When a mini bike pump is pushed onto a Schrader valve, a small loose pin has to shift a rubber ball inside the pump by 1.2 mm and then press the valve's core open. It slides in three ribs that leave a 1.7 mm opening and end 4.69 mm behind the front of their seat; the ball's near side rests at 5.54 mm, in a 3 mm air passage that it must shut while no valve pushes the pin, and the stem's mouth stops about 2 mm in front of the seat, with the core's own pin close to that mouth. Allow 20 N along the pin, damp air, and 200,000 pieces a year; it mustn't fall out forwards, and the core should open by at least 0.5 mm.

The gap between ribs and ball is 0.85 mm, and the pin as drawn has a head 0.8 mm thick. The 0.05 mm left over lets the ball close only when all sizes are true; a head or ribs 0.05 mm over size use it up, and the passage can leak. So the head must become 0.7 mm thick, give or take 0.05 mm. With head and ribs both 0.05 mm over, and 0.02 mm for the ball, 0.03 mm is still left. The tip then reaches 0.1 mm less far, which the core's opening can spare. At 2.4 mm across the head can't pass the 1.7 mm guide, yet it leaves air room in the 3 mm passage.

The shank is 1.6 mm thick, 0.05 mm a side under the guide, and 20 N puts only 10 MPa on it. Its length follows from the reach. At 10.5 mm, the tip stands 5.8 mm in front of the seat, so 3.8 mm inside the stem. The ball's travel uses 1.2 mm, which leaves about 2.5 mm to open a core that is flush with the mouth, and a margin for one that lies deeper.

I make it of brass, which stands damp air and heads well cold. One blow forms the head from wire, and tumbling takes off the burrs. Small chamfers at both ends keep it from catching.

The model, in CadQuery:

```python
"""Schrader pin. The valve's core pushes it back, which shifts the ball by 1.2 mm; from there it opens the core.

Z = 0 is the front face of the pin's head, at rest 4.7 mm behind the front of the seat; the tip points to -Z.
"""

import cadquery as cq

PUSH_D, PUSH_L, FOOT_D, FOOT_L = 1.6, 10.5, 2.4, 0.8  # the Schrader pin


def turned(*points):
    """A profile of (radius, z), revolved about Z."""
    return cq.Workplane("XZ").polyline(points).close().revolve(360, (0, 0, 0), (0, 1, 0))


PIN_PROFILE = [(0, -PUSH_L), (PUSH_D / 2 - 0.2, -PUSH_L), (PUSH_D / 2, 0.2 - PUSH_L), (PUSH_D / 2, 0), (FOOT_D / 2, 0),
               (FOOT_D / 2, FOOT_L - 0.3), (FOOT_D / 2 - 0.3, FOOT_L), (0, FOOT_L)]

result = turned(*PIN_PROFILE)
```
